- Sits on a 25 mm shaft between the inner rings of two taper roller bearings mounted back to back, and fixes their preload.
- The outer rings bear on a wall nominally 12 mm thick, bored 41 mm.
- The inner rings' end faces measure 25 to 30 mm across.
- One end screw clamps rings and spacer together with up to 16 kN.
- Bearing widths and wall vary by hundredths, so each wrist needs its own length.
- It turns with the shaft, in grease.
- 400 wrists a year.

Preload depends on hundredths of a millimetre, and no fixed length suits every pair. The spacer is therefore turned slightly long, and one face is ground to the length that its own bearings ask for, nominally 12 mm. Grinding it shorter brings the inner rings closer and raises the preload.

It must not yield under the clamp screw. With 30 mm outside, a 25.1 mm bore and 0.2 mm broken edges, about 177 mm² of each face carries 16 kN, or 90 MPa. Plain C45 takes that without hardening. The outside matches the end faces of the inner rings, so they are supported right out to their edge and the rollers' cages stay free. The bore slides on the shaft with 0.1 mm to spare.

The part in CadQuery (millimetres):

```python
"""Cone spacer."""

import cadquery as cq

FLANGE_SEATS = (51, 63)
OUTSIDE, INSIDE = 30, 25.1
LEAD = 0.2

result = (
    cq.Workplane("XY", origin=(0, 0, FLANGE_SEATS[0]))
    .circle(OUTSIDE / 2)
    .circle(INSIDE / 2)
    .extrude(FLANGE_SEATS[1] - FLANGE_SEATS[0])
    .edges("%CIRCLE")
    .chamfer(LEAD)
)
```
